The two shells of a feed grab swing on pivots at either end of a frame. Two of these parts, 566 mm apart, form the frame's long sides. The datum is the point midway between the pivots.

- Pivots: 30 mm shafts at ±560 mm. Each is kept from turning and sliding by a small bar in its slot, held by two M6 screws 50 mm apart, 23 mm above the pivot. Either end may need the bar.
- A deck, 300 mm long and 10 mm thick, joins the two sides; its top is 77 mm up.
- Square cross bars of 40 mm sit at ±773 mm, 12 mm down.
- A hood covers the frame. Inside, its end walls stand at ±795 mm at the rim, 33 mm down, and lean in to ±793 mm at 20 mm up.

The closing drive pulls one pivot outward with 13 kN against the deck. Acid silage reaches everything here. 300 a year.

The main load is a pull along the plate, so a flat plate on edge is the natural form. I cut it by laser from 6 mm stainless 304 and weld it to the deck and the cross bars.

Between pivot and deck it is 114 mm deep. The 13 kN pulls 28 mm below the middle of that section, which gives 19 MPa of tension and 28 MPa of bending, 47 MPa together. The shaft bears on its hole with 13,000 / (30 × 6) = 72 MPa.

Round eyes of 40 mm radius keep metal below the pivots, where the lower edge would otherwise pass 29 mm from the centre. The ends slope down to 50 mm and stop at ±791.5 mm, just over 1 mm short of the hood's walls. They don't quite cover the cross bars, which stand out about 3 mm below the plate and 1.5 mm past its end; on those two sides the weld runs along the plate's edge onto the end of the bar. Both pivots get the pair of M6 threads, though each plate uses only one pair. So the plate is symmetrical and can't be welded in the wrong way round.

CAD program (CadQuery, mm):

```python
"""Frame plate. The origin lies between the pivots."""

import cadquery as cq

SIDES = (-1, 1)


def mirrored(corners):
    """The right half of an outline, and its left half."""
    return [*corners, *[(-x, y) for x, y in corners[::-1]]]


COVER_WALL = 4.5  # ASA, after forming
HOOD_LONG = 800
PIVOT_Y = 560
PIVOT_Z = 760
PIVOT_D = 30
FRAME_T = 6
FRAME_Z = (733, 845)
KEEPER, KEEPER_DEEP, KEEPER_PITCH = (76, 26, 5), 5, 50  # a plate in the shaft's slot
KEEPER_UP = PIVOT_D / 2 - KEEPER_DEEP + KEEPER[1] / 2

low, top = (z - PIVOT_Z for z in FRAME_Z)
end = HOOD_LONG - COVER_WALL - 4
pivots = [(s * PIVOT_Y, 0) for s in SIDES]

plate = (
    cq.Workplane("XY")
    .polyline(mirrored([(end, low - 2), (end, low + 48), (PIVOT_Y + 70, top)]))
    .close()
    .extrude(FRAME_T)
    .edges("|Z")
    .fillet(6)
    .union(cq.Workplane("XY").pushPoints(pivots).circle(40).extrude(FRAME_T))
    .faces(">Z")
    .workplane(origin=(0, 0, 0))
    .pushPoints(pivots)
    .hole(PIVOT_D + 0.2)
    .pushPoints([(s * PIVOT_Y + k * KEEPER_PITCH / 2, KEEPER_UP) for s in SIDES for k in SIDES])
    .hole(6)
)

result = plate
```
